- Carries the flight battery above the hub of a camera aircraft.
- Datum: plate centre, x along the battery.
- Stands on six posts, 7 mm across flats with M3 threads, at (±103, ±15) and (±41, 0) mm.
- The battery has a flat base up to 160 x 60 mm, weighs 2 kg and lies centred, over the two middle posts.
- Straps run lengthwise over the battery: two of 16 mm, or one of 30 mm for packs up to 125 mm long.
- A 3 g landing presses it down with 59 N.
- Used outdoors; low cost matters more than the last gram.
- Quantity: 1,500 a year.

A flat plate on six posts, with at most 82 mm between post rows lengthwise, needs no costly sheet for 59 N. It is routed from 2 mm phenolic laminate, 220 x 63 mm.

The battery covers the two middle posts, so their holes are countersunk at 90 degrees to 6.72 mm and the screws lie flush. The four outer holes are plain 3.2 mm, because a 160 mm pack ends well short of their screw heads.

Strap slots are 12 mm wide. Pairs 19 mm long, at 28, 54 and 88 mm from the centre, take the 16 mm straps; the outermost leave 164 mm between them, enough for the longest pack. Single slots 34 mm long at 71 mm take the 30 mm strap and leave 130 mm; under the plate that strap must be folded to pass beside the two middle posts. The ends and long sides have shallow notches, and outline corners are rounded to 3 mm.

The part in FreeCAD (millimetres):

```python
"""Battery plate."""

import FreeCAD as App
import Part
from FreeCAD import Vector

SHEET = 2  # thickness of the laminate
FLUSH_D = 6.72
M3_HOLE = 3.2
HUB_CORNER_R = 3
DECK_L, DECK_W = 220, 63
DECK_CORNER = 8
DECK_NOTCH, DECK_WAIST, DECK_SCALLOP = 8, 14, 4  # half of the notch in each end and each side, and their depth
DECK_SLOT_W = 12
DECK_SLOT_PAIRS, DECK_SLOT_Y, DECK_SLOT_L = (28, 54, 88), 14, 19
DECK_BAR_X, DECK_BAR_L = 71, 34
END_POSTS, MID_POSTS = (103, 15), 41
RIM_POSTS, INNER_POSTS = [(i * END_POSTS[0], j * END_POSTS[1]) for i in (1, -1) for j in (1, -1)], [(MID_POSTS, 0), (-MID_POSTS, 0)]


def mirrored(side):
    """The corners of an outline that is symmetric about x, from those on its +y side."""
    return [*side, *[(x, -y) for x, y in reversed(side) if y]]


def slot(x, y, length):
    """A cutter for a round-ended slot along y, centred on (x, y)."""
    r = DECK_SLOT_W / 2
    low, high = y - length / 2 + r, y + length / 2 - r
    wire = Part.Wire([
        Part.LineSegment(Vector(x + r, low, 0), Vector(x + r, high, 0)).toShape(),
        Part.Arc(Vector(x + r, high, 0), Vector(x, high + r, 0), Vector(x - r, high, 0)).toShape(),
        Part.LineSegment(Vector(x - r, high, 0), Vector(x - r, low, 0)).toShape(),
        Part.Arc(Vector(x - r, low, 0), Vector(x, low - r, 0), Vector(x + r, low, 0)).toShape(),
    ])
    return Part.Face(wire).extrude(Vector(0, 0, SHEET))


x, y = DECK_L / 2, DECK_W / 2
quarter = [(x - DECK_SCALLOP, DECK_NOTCH - DECK_SCALLOP), (x, DECK_NOTCH), (x, y - DECK_CORNER), (x - DECK_CORNER, y),
           (DECK_WAIST + DECK_SCALLOP, y), (DECK_WAIST, y - DECK_SCALLOP)]
corners = [Vector(u, v, 0) for u, v in mirrored([*quarter, *[(-u, v) for u, v in reversed(quarter)]])]
plate = Part.Face(Part.makePolygon(corners + corners[:1])).extrude(Vector(0, 0, SHEET))
plate = plate.makeFillet(HUB_CORNER_R, [e for e in plate.Edges if e.BoundBox.ZLength > SHEET / 2])

# the battery's strap passes here
cutters = [slot(i * u, j * DECK_SLOT_Y, DECK_SLOT_L) for u in DECK_SLOT_PAIRS for i in (1, -1) for j in (1, -1)]
cutters += [slot(i * DECK_BAR_X, 0, DECK_BAR_L) for i in (1, -1)]
cutters += [Part.makeCylinder(M3_HOLE / 2, SHEET, Vector(u, v, 0)) for u, v in RIM_POSTS + INNER_POSTS]
plate = plate.cut(cutters)

# the battery lies flat over these two
sink = (FLUSH_D - M3_HOLE) / 2
for u, v in INNER_POSTS:
    plate = plate.cut(Part.makeCone(M3_HOLE / 2, FLUSH_D / 2, sink, Vector(u, v, SHEET - sink)))

result = plate
Part.show(result)
```
